A sweeper's roller brush throws grit forward as well as up. We need a curtain across the front of its tunnel that holds the grit in, yet lets leaves and flat litter pass beneath and drink cans push through. The tunnel is 616 mm wide between its side walls. The curtain hangs on the front of a steel sheet whose lower edge is 70 mm above the ground, with three M5 threads 86 mm above the ground, at the middle and 250 mm to each side. A stainless steel strip, 600 x 24 x 2 mm, lies over the curtain under the screws' heads and clamps it along its length.

It meets wet grit and stones for six hours a day, and yard staff should be able to reset its height. 150 a year.

EPDM sheet of 3 mm stands weather and bends out of the way. The curtain is 610 long, which leaves 3 mm at each wall, and 85 high. Its lower edge hangs 15 mm above the ground, so leaves and flat litter pass beneath.

A can needs more room, so fourteen slits, 4 mm wide and 55 long, divide the lower part into fifteen fingers about 37 wide. A can has to push two or three aside end on, and three or four when it lies across, while the others stay shut. The slits end 70 mm above the ground, level with the edge of the steel sheet, so each finger bends over its whole free length.

An empty can's weight isn't enough for that. It weighs about 15 g, so the ground holds it back with less than 0.15 N, while bending one finger back 20 mm at half the can's height takes about 0.4 N (3 x 4 N/mm² x 83 mm⁴ x 20 mm / (37 mm)³). The curtain rolls such a can ahead of it, unless the side brushes throw it in hard enough. That must be tried with empty cans before the die is ordered. If they stay out, the curtain must hang on a flap that lifts for them, as on other sweepers.

The three screw holes are upright slots, 13.5 x 5.5, which let the curtain move 4 mm up or down. The outline is flat and repeats, so a steel-rule die cuts edge, slits and slots in one stroke.

CAD program (CadQuery, mm):

```python
"""Front skirt."""

import cadquery as cq

CLEAR = {3: 3.4, 4: 4.5, 5: 5.5, 6: 6.6, 8: 9, 10: 11, 12: 12.5}  # clearance holes
TUBE = (40, 2.5, 4)
FRAME_Y = 351
CHEEK_T = 3
CHEEK_Y = FRAME_Y - TUBE[0] - CHEEK_T
FLAP_Z = (6, 100)
SKIRT_T = 3
SKIRT_SCREW_Z = 86
FINGERS, FINGER_Z, SLIT_W = 15, (15, 70), 4  # of the front skirt, which lets litter in
CROSS_SKIRT_SCREWS = (-250, 0, 250)


def skirt_sheet(length, low, high, screws, thickness, slot):
    """Drawn about its row of screws."""
    holes = (
        cq.Workplane("XY")
        .pushPoints([(x, 0) for x in screws])
        .slot2D(CLEAR[5] + slot, CLEAR[5], 90)
        .extrude(thickness)
    )
    return (
        cq.Workplane("XY")
        .center(0, (low + high) / 2)
        .rect(length, high - low)
        .extrude(thickness)
        .edges("|Z")
        .fillet(3)
        .cut(holes)
    )


CROSS_SKIRT_L = 2 * CHEEK_Y - 6


def make_front_skirt():
    """Flat litter passes under it, and bulky litter pushes its fingers aside."""
    low, root = (z - SKIRT_SCREW_Z for z in FINGER_Z)
    skirt = skirt_sheet(CROSS_SKIRT_L, low, FLAP_Z[1] - SKIRT_SCREW_Z, CROSS_SKIRT_SCREWS, SKIRT_T, 8)
    slits = (
        cq.Workplane("XY")
        .center(0, low)
        .rarray(CROSS_SKIRT_L / FINGERS, 1, FINGERS - 1, 1)
        .rect(SLIT_W, 2 * (root - low))
        .extrude(SKIRT_T)
        .edges("|Z")
        .fillet(1.5)
    )
    return skirt.cut(slits)


result = make_front_skirt()
```
